- Gives two screws something to bite on, where a drone's thin upper cover meets the sheet-metal cover under its nose.
- Datum: the line where the lower cover's top face meets the inside of the nose.
- Upper cover: 2 mm ASA, nothing may pierce it. Its nose is flat inside for about 130 mm across, and stands at 99° to the lower cover.
- Lower cover: 1.5 mm aluminium, with 4.5 mm holes 25 mm either side of the middle, 14 mm behind the datum line. The screws are 3.5 × 13 mm tapping screws from below.
- Room: 40 mm behind the line and 30 mm above it.
- Load: air lifts the nose with up to 100 N. The cover comes off for service.
- One per drone, 120 a year.

A 2 mm formed skin can't hold a screw, so a block is bonded inside it. I print it from PA12 powder: it takes tapping screws again and again, and the odd front angle costs nothing.

The front face follows the nose at 99° to the floor, so it lies flat for gluing. It is 68 mm wide and 14 mm high, about 950 mm². The full 100 N is then only about 0.1 MPa of shear in the glue. But the screws hold the block some 15 mm behind the middle of that face. If the glue alone takes those 1.5 N m, its top edge is pulled with about 0.7 MPa, which is still little for a structural glue on roughened faces.

The floor is some 21 mm deep, with the screws about 14 mm behind the skin and 7 mm from the rear edge. The two 2.6 mm pilots go right through the 14 mm height. A screw enters by 11.5 mm after the sheet, so it doesn't come out at the top. The two outer rear edges are rounded to 3 mm.

The model, in CadQuery:

```python
"""Nose block. Bonded inside the canopy (the upper cover); the screws of the chin cover (the lower one) go into it.

It is drawn where it sits in the drone: the origin is the middle of the drone's frame, z is up and the nose points to -y.
The brief's datum line lies at y = -461.1, z = -1.6, and the block's floor rises toward it at 14 degrees.
"""

import math
import cadquery as cq

BEAM_H = 60
BEAM_FRONT = -342
BEAM_TOP = BEAM_H / 2
THIN_SHEET = 1.52
COVER_WALL = 2
NOSE_FACET = ((0, -466, -35), (50, -466, -35), (0, -456, 80))
CANOPY_STEP, CHIN_ANGLE = BEAM_FRONT - 3, 14
CHIN_SCREWS = ((-25, 103), (25, 103))

# The plane of the nose facet, looking outward
a, b, c = (cq.Vector(*p) for p in NOSE_FACET)
NOSE_FACE = cq.Plane(origin=a, xDir=(1, 0, 0), normal=(b - a).cross(c - a))

# The inner face of the chin's bent flange, with y = 0 where the bend ends
sin, cos = math.sin(math.radians(CHIN_ANGLE)), math.cos(math.radians(CHIN_ANGLE))
floor = cq.Plane(
    origin=(0, CANOPY_STEP - 2 - THIN_SHEET * sin, -BEAM_TOP + THIN_SHEET * (1 - cos)),
    xDir=(-1, 0, 0),
    normal=(0, sin, cos),
)

outline = cq.Sketch().rect(68, 34).vertices().fillet(3)
beyond_nose = cq.Workplane(NOSE_FACE).workplane(offset=-COVER_WALL).rect(200, 200).extrude(50)

block = (
    cq.Workplane(floor)
    .center(0, 113)
    .placeSketch(outline)
    .extrude(14)
    .cut(beyond_nose)
)
screw_holes = cq.Workplane(floor).pushPoints(CHIN_SCREWS).circle(2.6 / 2).extrude(14)

result = block.cut(screw_holes)
```
